A crumb tray slides out from under a conveyor on two parallel runners, 90 mm apart and both under its 140 mm wide flat floor. Each runner spans between two hangers of 8 mm round stainless wire, whose centre lines are 660 mm apart. The runner's top must be level with the top of the wires, so that the tray doesn't catch. Forgotten wash water can bring the tray to 10 kg, shared by the two runners. Crumbs fall here, and everything is washed. The machine's 60 a year make 120 runners.

A round rod gives the tray a line to slide on and no ledge for crumbs. The metal is stainless 304, because it is washed often and welded to its hangers.

The size comes from sag. Each rod carries 50 N spread over 652 mm. Taken as freely supported, an 8 mm rod is stressed to 50 x 652 / 8 / 50.3 = 81 MPa and sags 4.7 mm; the welded ends make it stiffer than that. A 6 mm rod would sag about three times as much.

At 8 mm the rod also matches the hanger wire, so with both on one centre line their tops are level without any packing. Each runner is one length of bar, sawn square at 652 mm to fit between the wires.

The part in FreeCAD (millimetres):

```python
"""Tray runner."""

import FreeCAD as App
import Part
from FreeCAD import Vector

CONV_W = 720
WIRE = 8
CRADLE_Y = 30


def boss(d, z0, z1):
    """A cylinder along z."""
    return Part.makeCylinder(d / 2, z1 - z0, Vector(0, 0, z0))


def make_tray_runner():
    return boss(WIRE, 0, CONV_W - 2 * CRADLE_Y - WIRE)


result = make_tray_runner()
Part.show(result)
```
